Below the camera of a robot's dispensing tool hangs a ring light of 170 g, 93 mm outside with a 50 mm bore, and this part carries it from the end of the tool's upright. With x forward from the flange axis, the upright's end face spans x 17 to 27 mm and y ±34 mm and has M4 threads at (22, ±20); the light is centred on (88, 0), under the camera, with M3 threads on a 74 mm circle at 45° and an 8 mm cord grip rising at (100, 35). A 12 mm nozzle passes behind at x = 5 mm, the camera must see through the light's bore, and 1,500 a year are needed.

The light sits 61 mm in front of the upright, so this is a short bracket that mustn't sag or shake. In 3 mm 6061 the plate is 63 mm wide where it leaves the upright. The light's 1.7 N bends it by about 1.7 × 61³ / (3 × 69,000 × 142) = 0.01 mm.

The outline is a 44.5 mm radius round the light, drawn in by straight flanks to two small corners at the upright. It stays 2 mm inside the light's edge and ends at x = 17 mm, 6 mm from the nozzle.

A 50 mm hole matches the light's bore, so the plate takes nothing from the camera's view. A 9 mm hole lets the cord grip through, with 3 mm of metal outside it. Everything is flat, so one laser cut makes it, followed by tumbling.

The part in build123d (millimetres):

```python
"""Light plate."""

import math
from collections import namedtuple
from build123d import *

PEDESTAL_H = 255
DOWEL_PRESS = 0.02
COUNTERSINK = 13.5  # for ISO 10642 M6
Thread = namedtuple("Thread", "pitch core clear head key sink")
M = {3: Thread(0.5, 2.5, 3.4, 5.5, 2.5, 6.2), 4: Thread(0.7, 3.3, 4.5, 7, 3, 8), 5: Thread(0.8, 4.2, 5.5, 8.5, 4, 9.5),
     6: Thread(1, 5, 6.6, 10, 5, 11), 8: Thread(1.25, 6.8, 9, 13, 6, 15), 12: Thread(1.75, 10.2, 13.5, 18, 10, 26)}
Servo = namedtuple("Servo", "watts frame pilot pcd screw screws flange shaft neck out key stator brake length grams")
SERVO_400 = Servo(400, 60, 50, 70, 5, 4, 7, 14, 18.5, 33.5, 5, 66, 30, 120, 1500)
SERVO_100 = Servo(100, 40, 30, 46, 4, 2, 5, 8, 7.5, 15, 3, 44, 24, 86, 550)


def at(way, level, u=0, v=0):
    return Vector({"X": (level, u, v), "Y": (u, level, v), "Z": (u, v, level)}[way[-1]])


def sign(way):
    return -1 if way[0] == "-" else 1


def ring(pcd, count, start=0, about=(0, 0)):
    turns = [math.radians(start + 360 * k / count) for k in range(count)]
    return [(about[0] + pcd / 2 * math.cos(t), about[1] + pcd / 2 * math.sin(t)) for t in turns]


def grid(us, vs):
    return [(u, v) for u in us for v in vs]


def both(value):
    return -value, value


def oblong(u0, u1, v0, v1, r, top=None):
    """A rectangle's corners as circles (u, v, radius); top: another radius for the two upper ones."""
    top = top or r
    return [(u1 - r, v0 + r, r), (u1 - top, v1 - top, top), (u0 + top, v1 - top, top), (u0 + r, v0 + r, r)]


def moved(spots, by):
    return [(s[0] + by[0], s[1] + by[1], *s[2:]) for s in spots]


def grown(circles, by):
    return [(u, v, r + by) for u, v, r in circles]


def wrap(circles):
    """An outline as a band round circles, anticlockwise; a negative radius is a hollow.
    For each circle: centre, radius, the angle of the outward normal where the band arrives, and how far it turns there."""
    normals = [math.atan2(b[1] - a[1], b[0] - a[0]) - math.acos((a[2] - b[2]) / math.dist(a[:2], b[:2])) for a, b in zip(circles, circles[1:] + circles[:1])]
    turns = [(normals[k] - normals[k - 1]) % math.tau - math.tau * (c[2] < 0) for k, c in enumerate(circles)]
    return [(*c, normals[k - 1], turns[k]) for k, c in enumerate(circles)]


def polar(u, v, r, angle):
    return u + r * math.cos(angle), v + r * math.sin(angle)


def outline(circles, way="Z", level=0):
    """The face inside such a band."""
    arcs = [[at(way, level, *polar(u, v, r, a + t * f)) for f in (0, 0.5, 1)] for u, v, r, a, t in wrap(circles)]
    return Face(Wire([edge for a, b in zip(arcs, arcs[1:] + arcs[:1]) for edge in (Edge.make_three_point_arc(*a), Edge.make_line(a[2], b[0]))]))


def rounded(points):
    """Edges through points (u, v); a third number rounds that corner."""
    corners, edges = [Vector(p[:2]) for p in points], []
    last = corners[0]
    for before, here, after, p in zip(corners, corners[1:], corners[2:] + [None], points[1:]):
        if len(p) == 2:
            edges.append(Edge.make_line(last, here))
            last = here
            continue
        back, forth = (before - here).normalized(), (after - here).normalized()
        reach = p[2] / math.tan(math.radians(back.get_angle(forth)) / 2)
        edges += [Edge.make_line(last, here + back * reach), Edge.make_tangent_arc(here + back * reach, -back, here + forth * reach)]
        last = here + forth * reach
    return edges


def turned(profile, way="+Z", u=0, v=0):
    """A closed profile of (radius, level), revolved about the axis through (u, v)."""
    radial = at(way, 0, 1, 0)
    place = Plane(at(way, 0, u, v), x_dir=radial, z_dir=radial.cross(at(way, 1))).location
    return Solid.revolve(Face(Wire(rounded([*profile, profile[0][:2]]))).moved(place), 360, Axis(at(way, 0, u, v), at(way, 1)))


class Holes(namedtuple("Holes", "way level spots kind d depth through", defaults=(False,))):
    """Holes of a kind: "drill", "countersunk", "sink" (flat-bottomed), "ream" or "tap"; blind ones of the last two are drilled deeper."""

    def drilled(self):
        """Diameter and depth of the drill."""
        d, spare = (M[self.d].core, 3 * M[self.d].pitch) if self.kind == "tap" else (round(self.d - (0.2 if self.d < 13 else 0.5), 1), 1.5) if self.kind == "ream" else (self.d, 0)
        return d, self.depth + (0 if self.through else spare)

    def cutters(self):
        d, deep = self.drilled()
        mouth = [(COUNTERSINK / 2, 0), (d / 2, (COUNTERSINK - d) / 2)] if self.kind == "countersunk" else [(self.d / 2, 0)]
        steps = [(0, 0), *mouth, (self.d / 2, self.depth)]
        steps += [(d / 2, self.depth), (d / 2, deep)] if deep > self.depth else []
        steps += [(0, deep + (0 if self.through or self.kind == "sink" else d / 2 * math.tan(math.radians(20))))]
        return [turned([(r, self.level - sign(self.way) * z) for r, z in steps], self.way, *spot) for spot in self.spots]


def cutters(features):
    return [solid for feature in features for solid in feature.cutters()]


def tapped(way, level, spots, m, depth, through=False):
    return Holes(way, level, spots, "tap", m, depth, through)


def motor_ring(servo, about=(0, 0)):
    return ring(servo.pcd, servo.screws, 45, about)


FOOT_BOLTS = grid(both(88), both(88))
FOOT_DOWELS = [(96, -55), (96, 55)]
FOOT_DOWEL = 6
HATCH = oblong(-126, 66, -61, 61, 24)
HATCH_RIM = 11
HATCH_SCREWS = [(-131.5, 0), (71.5, 0), *grid((-50, 30), both(66.5))]
PANEL = oblong(-63, 63, 22, 178, 8, 18)
PANEL_SCREWS = grid(both(58), (40, 100, 160))
BUFFER_X = 56
BUFFER = (16, 80, 15.5)
LEDGE_X, LEDGE_W = BUFFER_X - BUFFER[0] / 2, 51
DECK_PLATE = oblong(-LEDGE_X, LEDGE_X, -LEDGE_W, LEDGE_W, 10.5)
DECK_SCREWS = grid(both(38), both(41))
J3_PLATE = oblong(-49, 49, -35, 35, 10)  # about the motor
J3_PLATE_SCREWS = grid(both(41), both(22))
J5_PLATE = oblong(-27, 27, -35, 35, 8)  # about the motor
J5_PLATE_SCREWS = grid(both(17), both(29))
Plate = namedtuple("Plate", "circles t windows holes", defaults=((), ()))


def through(t, spots, d):
    return Holes("+Z", t, spots, "drill", d, t, True)


def slots(spots, m, along):
    return [[(u + along[0], v + along[1], M[m].clear / 2), (u - along[0], v - along[1], M[m].clear / 2)] for u, v in spots]


PEDESTAL, PEDESTAL_X, SLAB_T, BOARD_T = 275, -20, 20, 12
SIDE_T = 15
PEDESTAL_IN, SIDE_IN, PEDESTAL_UP = PEDESTAL / 2 - BOARD_T, PEDESTAL / 2 - SIDE_T, PEDESTAL_H / 2 - SLAB_T  # half the inside's length, width and height
PEDESTAL_EDGE = SIDE_IN + SIDE_T / 2
WEB_SCREWS = (-76, 0, 76)
SLAB_TO_SIDE, END_TO_SIDE, END_TO_SLAB = both(85), both(92), both(70)
SLAB_SCREWS = grid(SLAB_TO_SIDE, both(PEDESTAL_EDGE))
TABLE_BOLTS = grid(both(95), both(95))  # M12, put in from under the table


def countersunk(t, spots):
    return Holes("+Z", t, spots, "countersunk", M[6].clear, t, True)


def edge_taps(axis, half, spots):
    return [tapped(s + axis, level, spots, 6, 15) for s, level in zip("-+", both(half))]


def pedestal_slab(*holes):
    return Plate(oblong(-PEDESTAL_IN, PEDESTAL_IN, -PEDESTAL / 2, PEDESTAL / 2, 0.5), SLAB_T, (),
                 [countersunk(SLAB_T, SLAB_SCREWS), *edge_taps("X", PEDESTAL_IN, grid(END_TO_SLAB, [SLAB_T / 2])), *holes])


def pedestal_wall(half):
    return oblong(-half, half, -PEDESTAL_UP, PEDESTAL_UP, 0.5)


END_SCREWS = [*grid(both(PEDESTAL_EDGE), END_TO_SIDE), *grid(END_TO_SLAB, both(PEDESTAL_UP + SLAB_T / 2))]
PANEL_T, PLUG_AT, PLUG_SCREWS = 4, (-13, 100), grid(both(16), both(51.5))  # size 16B heavy-duty connector
AIR_INLETS = grid([-45], (150, 124, 98))  # two lines to the forearm, and the purge
BOARD_AT = (31, 131)
BOARD_SCREWS = grid(both(15), both(25))
PACK_AT = (31, 67)
PACK_SCREWS = grid([0], both(30))
PACK_LEADS = (31, 79)
PACK_BUSH = 8
EARTH_AT = (-45, 52)
TOOL_W, TOOL_T, TOOL_REAR, TOOL_TOP, TOOL_UNDER = 34, 10, -31, 4, -8
SPINE_X, SPINE_END = 17, -207
GUSSET_T = 4
GUSSET_SPINE, GUSSET_TOP = grid([SPINE_X + TOOL_T / 2], (-47, -79)), grid((-24, 0), [TOOL_UNDER + TOOL_T / 2])
OPTICS_X = 88
BLOCK_SCREWS = grid([0], (-102, -58))
VALVE_SCREWS = grid([0], (-188, -172))
LIGHT, LIGHT_PLATE_T, LIGHT_SCREWS = (93, 50, 28), 3, ring(74, 4, 45, (OPTICS_X, 0))  # outside, bore, height
LIGHT_LEAD, LIGHT_GRIP = (OPTICS_X + 12, 35), (8, 12)  # where the light's lead leaves it; diameter and height of its cord grip
LIGHT_PLATE_SCREWS = grid([SPINE_X + TOOL_T / 2], both(20))
PLATES = {
    "Pedestal top": pedestal_slab(tapped("+Z", SLAB_T, moved(FOOT_BOLTS, (-PEDESTAL_X, 0)), 12, SLAB_T, True),
                                  Holes("+Z", SLAB_T, moved(FOOT_DOWELS, (-PEDESTAL_X, 0)), "ream", FOOT_DOWEL - DOWEL_PRESS, 8)),
    "Pedestal foot": pedestal_slab(tapped("+Z", SLAB_T, TABLE_BOLTS, 12, SLAB_T, True)),
    "Pedestal side": Plate(pedestal_wall(PEDESTAL_IN), SIDE_T, (), [countersunk(SIDE_T, grid([0], WEB_SCREWS)), *edge_taps("X", PEDESTAL_IN, grid(END_TO_SIDE, [SIDE_T / 2])),
                                                                    *edge_taps("Y", PEDESTAL_UP, grid(SLAB_TO_SIDE, [SIDE_T / 2]))]),
    "Pedestal web": Plate(pedestal_wall(SIDE_IN), BOARD_T, (), edge_taps("X", SIDE_IN, grid(WEB_SCREWS, [BOARD_T / 2]))),
    "Pedestal end": Plate(oblong(-PEDESTAL / 2, PEDESTAL / 2, -PEDESTAL_H / 2, PEDESTAL_H / 2, 0.5), BOARD_T, (), [countersunk(BOARD_T, END_SCREWS)]),
    "Bottom cover": Plate(grown(HATCH, HATCH_RIM - 0.5), 1.5, (), [through(1.5, HATCH_SCREWS, M[4].clear)]),
    "Connector plate": Plate(PANEL, PANEL_T, [moved(oblong(-17.5, 17.5, -43, 43, 2), PLUG_AT)], [
        through(PANEL_T, PANEL_SCREWS, M[4].clear), through(PANEL_T, [PACK_LEADS], PACK_BUSH), tapped("+Z", PANEL_T, [*moved(PLUG_SCREWS, PLUG_AT), EARTH_AT], 4, PANEL_T, True),
        tapped("+Z", PANEL_T, AIR_INLETS, 5, PANEL_T, True), tapped("+Z", PANEL_T, moved(BOARD_SCREWS, BOARD_AT) + moved(PACK_SCREWS, PACK_AT), 3, PANEL_T, True)]),
    "Deck cover": Plate(grown(DECK_PLATE, -0.5), 1.5, (), [through(1.5, DECK_SCREWS, M[4].clear)]),
    "J3 motor plate": Plate(J3_PLATE, 5, slots(J3_PLATE_SCREWS, 5, (0, 2.5)), [through(5, [(0, 0)], SERVO_400.pilot + 0.3), tapped("+Z", 5, motor_ring(SERVO_400), 5, 5, True)]),
    "J5 motor plate": Plate(J5_PLATE, 4, slots(J5_PLATE_SCREWS, 4, (2, 0)), [through(4, [(0, 0)], SERVO_100.pilot + 0.3), tapped("+Z", 4, motor_ring(SERVO_100), 4, 4, True)]),
    "Tool gusset": Plate([(SPINE_X + TOOL_T - 1, -110, 1), (SPINE_X + TOOL_T - 1, TOOL_TOP - 1, 1), (TOOL_REAR + 1, TOOL_TOP - 1, 1), (TOOL_REAR + 2, -58, 2), (-10, -109, 2)],
                         GUSSET_T, (), [through(GUSSET_T, GUSSET_SPINE + GUSSET_TOP, M[4].clear)]),
    "Tool spine": Plate(oblong(-TOOL_W, TOOL_W, SPINE_END, TOOL_UNDER, 0.5), TOOL_T, (), [
        through(TOOL_T, BLOCK_SCREWS, M[5].clear), through(TOOL_T, VALVE_SCREWS, M[4].clear),
        *(tapped(way, y, [(z, TOOL_T / 2) for _, z in GUSSET_SPINE], 4, 9) for way, y in (("-X", -TOOL_W), ("+X", TOOL_W))),
        tapped("-Y", SPINE_END, [(y, TOOL_T / 2) for _, y in LIGHT_PLATE_SCREWS], 4, 9)]),
    "Light plate": Plate([(OPTICS_X, 0, LIGHT[0] / 2 - 2), (SPINE_X + 3, 27, 3), (SPINE_X + 3, -27, 3)], LIGHT_PLATE_T, (), [
        through(LIGHT_PLATE_T, [(OPTICS_X, 0)], LIGHT[1]), through(LIGHT_PLATE_T, [LIGHT_LEAD], LIGHT_GRIP[0] + 1),
        through(LIGHT_PLATE_T, LIGHT_SCREWS, M[3].clear), through(LIGHT_PLATE_T, LIGHT_PLATE_SCREWS, M[4].clear)]),
}
plate = PLATES["Light plate"]

with BuildPart() as piece:
    extrude(outline(plate.circles), plate.t, dir=(0, 0, 1))
    if plate.windows:
        extrude([outline(window) for window in plate.windows], plate.t, dir=(0, 0, 1), mode=Mode.SUBTRACT)
    add(cutters(plate.holes), mode=Mode.SUBTRACT)

result = piece.part
```
